To reach its dock, a mobile robot carries a charging contact block ahead of its flat, upright nose, and this part bridges the gap and hides the leads. The block is 280 mm wide, 66 high and 19 thick, its back must stand 53 mm in front of the nose, and both have four M5 positions at 256 x 48 mm about a common centre; also on that centre, a cable entry plate of 90 x 54 mm with its screw heads stands 8 mm proud of the nose and passes two 6 mm leads. The dock pushes with 100 N in all, the place is wet, and 60 are needed a year.

The job is a spacer and a shroud in one, with almost no load: 100 N over four columns is nothing for nylon. At 60 a year it is printed in white PA12, standing on its end, with no tool.

It is a frame 53 mm deep, open at front and back, so the leads and the entry plate have the whole 242 x 66 mm middle. The walls above and below are 3 mm thick and lie just outside the block's 66 mm height. They only meet the block edge to edge, so water gets in at the top, and over a closed lower wall it would stand inside. Two 6 mm drain holes go through that wall, one near each end and 8 mm clear of the columns.

Each corner is a column of about 17 x 20 mm round a 5.5 mm hole. Long screws run through block and column into the nose, and each column spreads its clamp over some 310 mm² at the nose and 265 at the block, which ends 3 mm short of the column's outer edge. Between the columns the ends are hollowed to a wall of 2.9 mm.

CAD program (CadQuery, mm):

```python
"""Charge housing, drawn where it sits on the robot.

x points forward, y to the left, z up; the origin is on the ground midway between the axles.
The nose's face is x = 532, and the common centre of the screws is y = 0, z = 350.
"""

import cadquery as cq

SIDES = (-1, 1)
T95 = 9.53
CLEAR = {3: 3.4, 4: 4.5, 5: 5.5, 6: 6.6, 8: 9, 10: 11}  # clearance holes, ISO 273
YOKE_Z = 361
YOKE_T = 25
OUTPUT_H = 21
SEAT_Z = YOKE_Z + YOKE_T + OUTPUT_H
FLOOR_Z = SEAT_Z + T95
NOSE = ((505, 200), (532, 314), (532, FLOOR_Z - 1))  # outside of the nose cover, as x and z
CHARGE_X = (585, 604)
CHARGE_Y = 140
CHARGE_Z = 350
CHARGE_H = 66
CHARGE_SCREWS = (256, 48)
DRAIN_D, DRAIN_Y = 6, 110  # in the lower wall, clear of the columns


def make_charge_housing():
    base = cq.Workplane("YZ", origin=(NOSE[1][0], 0, CHARGE_Z))
    depth = CHARGE_X[0] - NOSE[1][0]
    opening = (
        base.rect(CHARGE_SCREWS[0] - 14, CHARGE_H)
        .extrude(depth)
        .edges("|X")
        .fillet(2)
    )
    pockets = (
        base.rarray(CHARGE_SCREWS[0], 1, 2, 1)
        .rect(14.2, CHARGE_SCREWS[1] - 16)
        .extrude(depth)
    )
    screw_holes = (
        base.rarray(CHARGE_SCREWS[0], CHARGE_SCREWS[1], 2, 2)
        .circle(CLEAR[5] / 2)
        .extrude(depth)
    )
    # lets out the water that gets in over the block
    drain_holes = (
        cq.Workplane("XY", origin=((NOSE[1][0] + CHARGE_X[0]) / 2, 0, CHARGE_Z - CHARGE_H / 2))
        .pushPoints([(0, s * DRAIN_Y) for s in SIDES])
        .circle(DRAIN_D / 2)
        .extrude(12, both=True)
    )
    return (
        base.rect(2 * CHARGE_Y - 4, CHARGE_H + 6)
        .extrude(depth)
        .edges("|X")
        .fillet(4)
        .cut(opening)
        .cut(pockets)
        .cut(screw_holes)
        .cut(drain_holes)
    )


result = make_charge_housing()
```
